On each side of a camera gimbal, a block between two thin arches carries the tilt pivot. One design serves both sides. The datum is the tilt axis at the block's inner face; z points outward and y up.

- Arches: 1.2 mm thick, 15 mm apart, each with M3 screws, 8 mm long, at y = ±17, z = 8 mm.
- Inner bearing: 11 mm outside, with a flange that rests on the inner face.
- The drive side adds a plain bearing of the same diameter, 5 mm wide, as far outboard as possible.
- Tilt stops: M3 cap screws, 5 mm long, in the inner face at y = ±12.2 mm.
- Angle sensor on the outer face, z = 16 mm: M2 screws at y = ±10 mm.
- Belt pull: 94 N, 17 mm inboard of the inner face.
- Height available: 50 mm.
- 600 a year.

The bearings need one accurate bore, so the block is milled from 6061-T6 and bored straight through at 10.99 mm. The outer rings press in from either end over 0.3 mm chamfers. With 16 mm of depth the two bearings sit about 11.5 mm apart, which lets them resist the belt's overhung pull.

The 15 mm width fills the gap between the arches and leaves 2 mm beside the bore. A height of 42 mm leaves 4 mm from each arch screw's centre to the end.

The arches are too thin for a screw to stretch, and such a joint loosens easily. So the side threads begin 2 mm deep. Each screw then clamps 3.2 mm and still engages 4.8 mm. The stop and sensor threads are in every block, so one part fits both sides.

The model, in FreeCAD:

```python
"""Pivot block. The tilt axis is z, from the inner face outward; up is y."""

import FreeCAD as App
import Part
from FreeCAD import Vector

M2 = 2
M3 = 3
M3_CLEAR = 3.2
PITCH = {2: 0.4, 3: 0.5, 4: 0.7, 5: 0.8, 46: 0.75}
LEAD_IN = 0.3
POT_TAP = 5
STOP_TAP = 6
ARCH_GAP = 15
BEARING = (5, 11, 5, 12.5)  # F685 flanged bearing: bore, outside, width, flange
BEARING_SEAT = BEARING[1] - 0.01
PIVOT_BLOCK, PIVOT_BLOCK_SCREW_Z = (16, 42), 17
THREAD_RELIEF = 2  # the block's threads begin this deep, so that its screws have a length to stretch behind the thin arches
BLOCK_STOP_R = 12.2
POT_SCREW_Z = 10
SIDES = (-1, 1)


def tapped(d, depth, point, way):
    """A blind tapped hole, from a point along way, with the tap drill running on."""
    hole = Part.makeCylinder(d / 2, depth, point, way)
    drill = Part.makeCylinder((d - PITCH[d]) / 2, depth + 2 * PITCH[d], point, way)
    return hole.fuse(drill).removeSplitter()


block = Part.makeBox(ARCH_GAP, PIVOT_BLOCK[1], PIVOT_BLOCK[0], Vector(-ARCH_GAP / 2, -PIVOT_BLOCK[1] / 2, 0))
block = block.makeFillet(1, [e for e in block.Edges if e.BoundBox.ZLength > PIVOT_BLOCK[0] / 2])
block = block.cut(Part.makeCylinder(BEARING_SEAT / 2, PIVOT_BLOCK[0]))
block = block.makeChamfer(LEAD_IN, [e for e in block.Edges if isinstance(e.Curve, Part.Circle) and e.Curve.Radius > 5])

holes = []
for s in SIDES:
    holes.append(tapped(M3, STOP_TAP, Vector(0, s * BLOCK_STOP_R, 0), Vector(0, 0, 1)))
    y, z = s * PIVOT_BLOCK_SCREW_Z, PIVOT_BLOCK[0] / 2
    holes.append(Part.makeCylinder(M3 / 2, ARCH_GAP, Vector(-ARCH_GAP / 2, y, z), Vector(1, 0, 0)))
    for v in SIDES:
        holes.append(Part.makeCylinder(M3_CLEAR / 2, THREAD_RELIEF, Vector(v * ARCH_GAP / 2, y, z), Vector(-v, 0, 0)))
    holes.append(tapped(M2, POT_TAP, Vector(0, s * POT_SCREW_Z, PIVOT_BLOCK[0]), Vector(0, 0, -1)))
for hole in holes:
    block = block.cut(hole)

result = block.removeSplitter()
Part.show(result)
```
